Each joint of a robot arm ends in a round drive board, which needs a cover that also holds its leads. Take the board's outer face as z = 0, the joint's axis as centre and x toward the board's flat.

- Board: 49 mm across, flat at x = 19.5, 1.6 mm thick. Screw holes on a 43 mm circle at 40°, 160° and 280°, over M2 threads.
- A magnet ring, 29 mm across, turns up to z = 2.5.
- Three 1.7 mm leads arrive over the flat, at x = 14.3 and y = −11.9, −8 and 8. A 2 mm camera lead enters there too, on its way into the hollow axis; in two joints of each arm it comes from above the cover instead, and goes down the axis.
- Three leads go from pads at x = −17.5 into the hollow axis, at z = 5.1 and y = −2.85, −0.95 and 2.85. They twist as the joint turns; the twist must not reach the solder.
- Room: a 52 mm bore, and 7.9 mm above the board.
- 840 a year, indoors.

Covering the board is easy; holding the twisting leads decides the shape. A comb hangs from the roof at x = −11 to −8. It starts at z = 3.2, which clears the turning ring by 0.7 mm. Each lead has its own slot, 1.6 mm wide, which is 0.1 mm tighter than the lead and grips it. One slot for both supply leads would not surely grip. At 3.5 mm it would be 0.1 mm wider than the two together, so they could slide and turn in it, and their twist could reach the solder. At 3.3 mm one lead could step 0.6 mm toward the slot's open side and lose the squeeze. The supply slots lie at y = −3.1 and −0.7; this leaves a 0.8 mm wall between them and moves each lead by only 0.25 mm. On the leads' own lines the wall would be 0.3 mm, too thin to sinter. All slots open toward the board, so the leads are pressed in before the cover is screwed down.

Sintered PA12 suits this: it insulates, the comb needs no tool of its own, and many covers share one build. But sintering can miss a slot's width by about 0.2 mm, twice the squeeze. So the first build is tried with real leads and the slots are redrawn to suit, and no cover is fitted in which a lead slides.

The cover follows the board at 50 mm across, with 1 mm walls and roof and 7.4 mm of height, inside the 7.9 mm allowed. A window from x = 12 outward, 24.2 mm wide, lets the arriving leads in. A 14 mm hole in the roof, on the axis, passes the camera lead where it comes from above.

Three 6.4 mm pillars stand on the board over its screw holes. Counterbores sink the M2 heads and leave 2.6 mm under them, so the same screws hold cover and board.

The part in CadQuery (millimetres):

```python
"""Module cover. Its comb grips the three leads that leave the board, each in its own slot, so that their twist ends short of it."""

import math
import cadquery as cq

CLEARANCE = {2: 2.4, 2.5: 2.9, 3: 3.4, 4: 4.5}
COUNTERBORE = {2: 4.3, 2.5: 5, 3: 6, 4: 7.5}
BOARD_D = 49
BOARD_FLAT = 19.5
BOARD_BORE = 12
BOARD_ROOM = 6.4
LEAD_RISE = 5.1
POST_CIRCLE = 43
POST_START = 80
COVER_T = 1
COVER_GRIP = 2.6
COMB_X = (-11, -8)
COMB_RISE = 3.2
COMB_WALL = 0.8  # between the two supply leads' slots
CORE = 1.7
LEAD_PITCH = 1.9
LEADS = {"red": 1.5 * LEAD_PITCH, "black": 0.5 * LEAD_PITCH, "green": -1.5 * LEAD_PITCH}
LEAD_SQUEEZE = 0.1


def oblong(u0, u1, v0, v1, z, height):
    return (
        cq.Workplane("XY", origin=((u0 + u1) / 2, (v0 + v1) / 2, z))
        .rect(u1 - u0, v1 - v0)
        .extrude(height)
    )


def board_outline(d, height):
    flat = BOARD_FLAT + (d - BOARD_D) / 2
    y = math.sqrt((d / 2) ** 2 - flat**2)
    return (
        cq.Workplane("XY")
        .moveTo(flat, -y)
        .lineTo(flat, y)
        .threePointArc((-d / 2, 0), (flat, -y))
        .close()
        .extrude(height)
    )


top = BOARD_ROOM + COVER_T
cover = board_outline(BOARD_D + 1, top).cut(board_outline(BOARD_D - 1, BOARD_ROOM))
cover = cover.cut(oblong(12, BOARD_D, -14, 10.2, 0, top).edges("|Z").fillet(1))

posts = (
    cq.Workplane("XY")
    .polarArray(POST_CIRCLE / 2, -POST_START, 360, 3)
    .circle(6.4 / 2)
    .extrude(top)
)
cover = cover.union(posts)

comb = oblong(*COMB_X, -2.8 * LEAD_PITCH, 2.8 * LEAD_PITCH, COMB_RISE, top - COMB_RISE)
cover = cover.union(comb)
half = (CORE - LEAD_SQUEEZE) / 2
plus, minus, bus = (-lane for lane in LEADS.values())
middle, spread = (plus + minus) / 2, half + COMB_WALL / 2
for y in (middle - spread, middle + spread, bus):
    cover = cover.cut(
        oblong(*COMB_X, y - half, y + half, COMB_RISE, LEAD_RISE + CORE / 2 - COMB_RISE)
    )

cover = (
    cover.copyWorkplane(cq.Workplane("XY", origin=(0, 0, top)))
    .polarArray(POST_CIRCLE / 2, -POST_START, 360, 3)
    .cboreHole(CLEARANCE[2], COUNTERBORE[2], top - COVER_GRIP)
)
cover = cover.copyWorkplane(cq.Workplane("XY", origin=(0, 0, top))).pushPoints([(0, 0)]).hole(BOARD_BORE + 2, COVER_T)

result = cover
```
